Design the part that a one-handed user tightens to fix a prosthetic arm to its post. It surrounds a Ø33 boss that stands 20.5 mm above a Ø44 flange, and squeezes a jaw inward. The jaw's domed back, Ø11.9, is centred on +x, 11.5 mm above the flange, and stands 0.3 mm out of the boss. The squeeze comes from an M5 × 18 hexagon screw, 8 mm across flats, with a 1 mm washer of Ø10 and a domed nut that has 6 mm of thread. At 3 N m on the nut the jaw must get 2.8 kN, and the screw may not turn along. An M2 screw in the boss, at −162° and 16.5 mm above the flange, keeps the part in place when it is loose. Sweat reaches it. Yearly need: 25.

One nut has to close the ring, so it is slit, 1.5 mm wide, and has a lug beside the slit for the screw. Because of the lug it is milled from a block of 7075-T6, slit last so that it stays round until then, and anodised. The tightened nut keeps the ring under steady tension, in which T6 can crack in sweat, even under an anodised skin. The block is therefore aged on to T73 before milling, which costs about an eighth of its yield strength.

The bore is 33.3 mm and shifted 0.15 mm toward the jaw. It therefore fits the boss at the back and leaves room for the jaw's 0.3 mm, and the jaw is met first. Opposite the jaw the wall is 5.5 mm thick.

The screw passes 28 mm from the axis. Its head lies in an 8.1 mm slot, 1.5 mm deep, which keys it, so one hand on the nut is enough. Between head and nut lie 13 mm of lug and the washer, which leaves 4 mm of the 18 mm screw in the nut, short of its dome. A Ø2.4 hole passes the keeper screw.

The model, in FreeCAD:

```python
"""Clamp ring."""

import math
import FreeCAD as App
import Part
from FreeCAD import Vector

X, Y, Z = Vector(1, 0, 0), Vector(0, 1, 0), Vector(0, 0, 1)


def polar(r, angle, z=0):
    return Vector(r * math.cos(math.radians(angle)), r * math.sin(math.radians(angle)), z)


JAW_PROUD = 0.3
CLAMP_D, CLAMP_BOSS, CLAMP_FLANGE, RING_H = 44, 33, 2.5, 19.5
LUG_END, LUG_HALF, LUG_H, LUG_SCREW, SLIT = 33.5, 6, 17, 28, 1.5
LUG_SEAT, LUG_KEY = 7, 8.5  # floor and rim of the slot that holds the screw's head
KEEPER_ANGLE, KEEPER_Z = -162, 19
WEB_R, CORNER_R = 3.2, 0.8
# diameter, mouth, direction, depth
CLAMP_RING_HOLES = [(5.5, Vector(LUG_SCREW, LUG_KEY, LUG_H / 2), Y * -1, LUG_KEY + LUG_HALF),
                    (2.4, polar(CLAMP_D / 2, KEEPER_ANGLE, KEEPER_Z - CLAMP_FLANGE), polar(-1, KEEPER_ANGLE), 6)]


def rod(d, at, along, length):
    return Part.makeCylinder(d / 2, length, at, along)


def web(y, side):
    """Three points of the fillet between ring and lug: on the ring, midway, on the lug's side at y."""
    reach = CLAMP_D / 2 + WEB_R
    cy = y + side * WEB_R
    centre = Vector(math.sqrt(reach ** 2 - cy ** 2), cy, 0)
    to_ring, to_lug = centre * (-1 / reach), Vector(0, -side, 0)
    middle = (to_ring + to_lug).normalize()
    return centre + to_ring * WEB_R, centre + middle * WEB_R, centre + to_lug * WEB_R


def corner(y, side):
    """Three points of the rounded corner at the lug's end: on the side at y, midway, on the end."""
    centre = Vector(LUG_END - CORNER_R, y - side * CORNER_R, 0)
    return centre + Y * (side * CORNER_R), centre + polar(CORNER_R, side * 45), centre + X * CORNER_R


slit = True

low, high = web(-LUG_HALF, -1), web(LUG_KEY, 1)
low_end, high_end = corner(-LUG_HALF, -1), corner(LUG_KEY, 1)
start = math.atan2(high[0].y, high[0].x)
end = math.atan2(low[0].y, low[0].x) + 2 * math.pi
plan = Part.Wire([
    Part.Circle(Vector(0, 0, 0), Z, CLAMP_D / 2).toShape(start, end),
    Part.Arc(*low).toShape(),
    Part.LineSegment(low[2], low_end[0]).toShape(),
    Part.Arc(*low_end).toShape(),
    Part.LineSegment(low_end[2], high_end[2]).toShape(),
    Part.Arc(high_end[2], high_end[1], high_end[0]).toShape(),
    Part.LineSegment(high_end[0], high[2]).toShape(),
    Part.Arc(high[2], high[1], high[0]).toShape(),
])

ring = Part.Face(plan).extrude(Z * LUG_H)
ring = ring.fuse(rod(CLAMP_D, Z * LUG_H, Z, RING_H - LUG_H))
ring = ring.cut(rod(CLAMP_BOSS + JAW_PROUD, X * (JAW_PROUD / 2), Z, RING_H))

# for an M5 hexagon head
slot_depth = LUG_KEY + 1 - LUG_SEAT
slot = Part.makeBox(LUG_END + 5 - (LUG_SCREW - 5.5), slot_depth, 2 * 4.05,
                    Vector(LUG_SCREW - 5.5, LUG_SEAT, LUG_H / 2 - 4.05))
slot = slot.makeFillet(3.1, [e for e in slot.Edges if abs(e.Length - slot_depth) < 1e-6])
ring = ring.cut(slot)

if slit:
    ring = ring.cut(Part.makeBox(LUG_END + 1, SLIT, RING_H + 2, Vector(0, -SLIT / 2, -1)))
ring = ring.removeSplitter()

for d, at, along, depth in CLAMP_RING_HOLES:
    ring = ring.cut(rod(d, at - along, along, depth + 2))  # 1 mm over at both ends

result = ring
Part.show(result)
```
